A crawler robot moves over low-pile carpet by sliding two of these forward and back in turn; each must grip when pulled to the rear and slide when pushed forward. It hangs on two upright 3.2 mm steel bushes, 54.18 mm apart, in a 1.0 mm slot between a horn face 6 mm above the floor and a 4.5 mm flange below, swivels 32° each way on them, and must leave the 3.8 mm screw heads under the flanges open to a screwdriver. On the inner side there is 5.6 mm of room from the line of the bushes; a snag can put 8.5 N lengthwise on one gripping end without leaving a bend, children handle the robot, and twenty are needed a year.

Grip in one direction comes from claws at both ends that point to the rear. Half-hard brass strip, 0.8 mm thick, leaves 0.2 mm of play in the slot and bends without a die of its own after laser cutting.

The front end curls under through 155°, so a round nose meets the pile going forward. Its tip stops 4.7 mm ahead of the front pin, clear of the screw head. The rear end bends down 45°. Both bends have a 1.5 mm inside radius, and both tips reach the floor together.

The strip is 6 mm wide, so 1.3 mm remains each side of a 3.4 mm hole. That is the weakest section: 8.5 N × 5.6 mm / (2.6 × 0.8² / 6) = 170 MPa, well below yield. The half width of 3 mm fits the 5.6 mm of room. The claw corners are rounded to 0.5 mm for the children's fingers.

The model, in build123d:

```python
"""Leg. The origin is on the floor under the front pin. Both claws point to the rear."""

from math import cos, radians, sin
from build123d import *

GRID = 2.54
PIVOT_X, SHAFT_X = 3 * GRID, 61.8
SPAN = SHAFT_X - PIVOT_X
LEG_W, LEG_T, LEG_H = 6.0, 0.8, 6.0
NOSE = 9.8  # front pin to the front of the curl
HEEL = 10.1  # rear pin to the start of the rear bend
BEND_R = 1.5
CURL_ANGLE, HEEL_ANGLE = 155, 45
CLAW_CORNER_R = 0.5  # spares the fingers
LEG_HOLE_D = 3.4  # swivels on a bush
CURL_R = BEND_R + LEG_T
CURL_X = CURL_R - NOSE
FRONT_CLAW = (LEG_H - CURL_R * (1 - cos(radians(CURL_ANGLE)))) / sin(radians(CURL_ANGLE))
REAR_CLAW = (LEG_H - CURL_R + BEND_R * cos(radians(HEEL_ANGLE))) / sin(radians(HEEL_ANGLE))

curl, heel = Vector(CURL_X, LEG_H - CURL_R), Vector(SPAN + HEEL, LEG_H - CURL_R)
with BuildPart() as leg:
    with BuildSketch(Plane.XZ):
        with BuildLine():
            tips = []
            for r in (CURL_R, BEND_R):
                front = CenterArc(curl, r, 90, CURL_ANGLE)
                rear = CenterArc(heel, r, 90, -HEEL_ANGLE)
                Line(front @ 0, rear @ 0)
                front_claw = PolarLine(front @ 1, FRONT_CLAW, CURL_ANGLE - 180)
                rear_claw = PolarLine(rear @ 1, REAR_CLAW, -HEEL_ANGLE)
                tips.append((front_claw @ 1, rear_claw @ 1))
            for outer, inner in zip(*tips):
                Line(outer, inner)
        make_face()
    extrude(amount=LEG_W / 2, both=True)
    fillet([e for e in leg.edges().filter_by(GeomType.LINE) if abs(e.length - LEG_T) < 1e-6], CLAW_CORNER_R)
    with Locations((0, 0, LEG_H), (SPAN, 0, LEG_H)):
        Hole(LEG_HOLE_D / 2, LEG_T)

result = leg.part
```
